This is the outer part of a robot finger, bent for grasping and moved by a coupling link. Yearly need: 120.

Origin at its joint, z pointing back along the finger, x toward the back of the hand. The first finger bone ends in a fork round the joint: 15 mm wide, 13 mm across, with a slot of 8.4 mm and a pressed-in 3 mm pin on which your part turns. The link is 1.5 mm thick. It ends in an eye of 4.6 mm across, on a 2 mm pin, 8 long, at x = 7.8, z = 1.8. As drawn, the link runs from there straight back along z. When the finger closes, your part turns up to 75 degrees further toward the palm, and the link swings in it 71 degrees toward the palm side, close past the joint's pin. When the finger opens fully, your part turns 7 degrees back and the link leans 8 degrees the other way.

The tip should reach about 60 mm beyond the joint and curve about 40 mm toward the palm. The finger's drive can press it with 10 N; at a 73 mm lever that loads the link with about 95 N as drawn. With the finger fully bent the link passes the joint at 4.2 mm instead of 7.8, and the same 10 N load it with about 174 N. It touches parcels, cups and people's hands. Each hand, with four fingers and a thumb, holds up to 2.5 kg. Neighbouring fingers stand 19 mm apart.

A curved, rounded body with a slit tongue is simple to print, and nylon is light and kind to whatever it touches. So it is one piece of PA12, with the last two finger bones in one.

The body is 15 mm wide like the bone before it, which leaves 4 mm to the next finger. A round hollow of 14.4 mm at the joint clears the fork's 13 mm ends.

The tongue is 8.0 mm thick and has 0.2 mm of play on each side of the slot. It turns on the 3 mm pin in a 3.2 mm hole. A 2.6 mm slit takes the link, with about half a millimetre free on each side.

The link's pin is bonded into a 2.1 mm hole through both cheeks of the slit, each 2.7 mm thick. At 174 N, with the finger fully bent, they see 174 / (2 x 2 x 2.7) = 16 MPa, which nylon bears well. A shallow line marks the edge of the finger pad.

Bare nylon is slippery. At a friction of about 0.25, four bare fingers that press with 10 N each against the palm, which is nylon too, would hold 2 x 4 x 10 x 0.25 = 20 N, and 2.5 kg weigh 25 N. The thumb can't push back with 40 N, so a load this heavy must lie against the palm. So the palm side has a rubber pad 1 mm thick, glued on from the line to the end: with one on each of the four fingers, at a friction of 0.6, the fingers' side alone rises from 10 to 24 N, and with the palm's 10 N the hand holds 34 N.

The pad is a strip of nitrile rubber sheet, 10 mm wide and 32 mm long, set with cyanoacrylate on roughened, degreased nylon. It is narrower than the body, so the 4 mm to the next finger remain. The little finger's tip is a shorter part of its own, and its designer is asked for the same pad, 1 mm thick and 23 mm long. Without that one the hand still holds 3 x 10 x 0.6 + 10 x 0.25 + 10 = 30.5 N.

The part in CadQuery (millimetres):

```python
"""Finger tip. Middle and end phalanx in one, with a slit tongue for the coupling link."""

import math
import cadquery as cq

SCORE, SCORE_WIDTH = 0.6, 0.8  # depth and width of the scored line
BOND = 0.1  # play of a small pin that is bonded in
FAR = 400  # beyond any piece
FINGER_TIP = ((-61, -40, 6, 6), (-46, -27, 8, 7), (-32, -14, 8, 7.5), (-18, -7, 8, 7.5), (-6, -2, 8, 7.5))  # z, middle x, half depth, half width


def polar(radius, angle):
    return radius * math.cos(math.radians(angle)), radius * math.sin(math.radians(angle))


def hull(plane, *circles):
    """The outline that runs anticlockwise round circles (u, v, radius)."""
    normals = []
    for a, b in zip(circles, circles[1:] + circles[:1]):
        du, dv = b[0] - a[0], b[1] - a[1]
        normals.append(math.degrees(math.atan2(dv, du) - math.acos((a[2] - b[2]) / math.hypot(du, dv))))
    sketch = cq.Workplane(plane)
    for k, (u, v, radius) in enumerate(circles):
        sweep = (normals[k] - normals[k - 1]) % 360
        turns = [polar(radius, normals[k - 1] + sweep * s) for s in (0, 0.5, 1)]
        first, crest, last = [(u + du, v + dv) for du, dv in turns]
        sketch = sketch.lineTo(*first) if k else sketch.moveTo(*first)
        sketch = sketch.threePointArc(crest, last)
    return sketch.close()


def station(z, x0, x1, wide, n=3):
    """The outline across Z at z. n: 2 an ellipse, 3 full, 6 nearly square."""
    x, half, edges = (x0 + x1) / 2, (x1 - x0) / 2, []
    turns = [k * math.pi / 400 for k in range(401)]
    rise = [abs(math.sin(t)) ** (2 / n) if 0 < k < 400 else 0 for k, t in enumerate(turns)]
    run_x = [math.copysign(abs(math.cos(t)) ** (2 / n), math.cos(t)) for t in turns]
    for high in (wide, -wide):
        fine = [(x + half * w, high * r, z) for w, r in zip(run_x, rise)]
        run = [0]
        for a, b in zip(fine, fine[1:]):
            run.append(run[-1] + math.dist(a, b))
        points = [cq.Vector(*fine[0])]
        for s in (run[-1] * k / 14 for k in range(1, 14)):
            i = sum(r <= s for r in run) - 1
            a, b = cq.Vector(*fine[i]), cq.Vector(*fine[i + 1])
            points.append(a + (b - a) * ((s - run[i]) / (run[i + 1] - run[i])))
        points.append(cq.Vector(*fine[-1]))
        ways = [cq.Vector(0, math.copysign(run[-1] / 14, way * high), 0) for way in (1, -1)]
        edges.append(cq.Edge.makeSpline(points, tangents=ways, parameters=list(range(15)), scale=False))
    return cq.Wire.assembleEdges(edges)


def rounded(row, depth):
    """Rows that close the lower end with a dome over depth."""
    z, x0, x1, wide = row
    x, out = (x0 + x1) / 2, []
    for f in (0.12, 0.2, 0.3, 0.4, 0.5, 0.6, 0.7, 0.8, 0.87, 0.93, 0.97, 0.99, 1):
        out.append((z + depth * (1 - math.sqrt(1 - f * f)), x + (x0 - x) * f, x + (x1 - x) * f, wide * f))
    return out


def even(rows):
    """Rows at even steps, on curves that pass through the given ones and never overshoot them."""
    steps = [math.hypot(b[0] - a[0], max(abs(v - u) for u, v in zip(a[1:], b[1:]))) for a, b in zip(rows, rows[1:])]
    rates = [[(v - u) / h for u, v in zip(a, b)] for a, b, h in zip(rows, rows[1:], steps)]
    between = [[2 * p * q / (p + q) if p * q > 0 else 0 for p, q in zip(a, b)] for a, b in zip(rates, rates[1:])]
    slopes, out, count = [rates[0], *between, rates[-1]], [], min(max(round(sum(steps) / 14), 12), 36)
    for i in range(count):
        s, k = i * sum(steps) / (count - 1), 0
        while k < len(steps) - 1 and s > steps[k]:
            s, k = s - steps[k], k + 1
        t, h = s / steps[k], steps[k]
        blend = (1 + 2 * t) * (1 - t) ** 2, t * t * (3 - 2 * t), t * (1 - t) ** 2 * h, t * t * (t - 1) * h
        out.append([sum(w * v for w, v in zip(blend, four)) for four in zip(rows[k], rows[k + 1], slopes[k], slopes[k + 1])])
    return out


def body(rows, wall=0, dome=0):
    """A smooth solid through rows (z, x0, x1, half width). With wall, the room inside, open at both ends.

    dome: the depth over which the lower end is rounded.
    """
    near = [(rows[max(k - 1, 0)], rows[min(k + 1, len(rows) - 1)]) for k in range(len(rows))]
    insets = [[wall * min(math.hypot(1, (b[i] - a[i]) / (b[0] - a[0])), 3) for i in (1, 2, 3)] for a, b in near]
    rows = [(r[0], r[1] + i[0], r[2] - i[1], r[3] - i[2]) for r, i in zip(rows, insets)]
    if wall:
        rows[0] = (rows[0][0] - 1, *rows[0][1:])
        rows[-1] = (rows[-1][0] + 1, *rows[-1][1:])
    if dome:
        rows = rounded(rows[0], dome) + rows[1:]
    return cq.Workplane(obj=cq.Solid.makeLoft([station(*r) for r in even(rows)]))


def holes(diameter, u=0, v=0):
    return cq.Workplane("XZ").center(u, v).circle(diameter / 2).extrude(FAR, both=True)


FINGER_LEVER = 8
FINGER_SLOT = 8.4
TIP_PIN = polar(FINGER_LEVER, 13)  # linkage
length = 1

rows = [(z * length, x * length - half, x * length + half, wide) for z, x, half, wide in FINGER_TIP]

# edge of the rubber pad, which is glued on from here to the end
ring_line = (
    cq.Workplane("XY", origin=(0, 0, -34 * length))
    .circle(FAR / 2)
    .extrude(SCORE_WIDTH)
    .cut(body(rows, SCORE))
)
tongue = hull("XZ", (0, 0, 5), (-4, -12, 5), (*TIP_PIN, 2.8)).extrude(FINGER_SLOT / 2 - 0.2, both=True)
slit = (
    cq.Workplane("XZ")
    .polyline([(1, -10.5), (20, -10.5), (20, 20), (-6, 20), (-6, -3), (1, -3)])
    .close()
    .extrude(1.3, both=True)
)

tip = (
    body(rows, dome=4)
    .cut(ring_line)
    .cut(holes(14.4))
    .union(tongue)
    .cut(slit)
    .cut(holes(3.2))
    .cut(holes(2 + BOND, *TIP_PIN))
)

result = tip
```
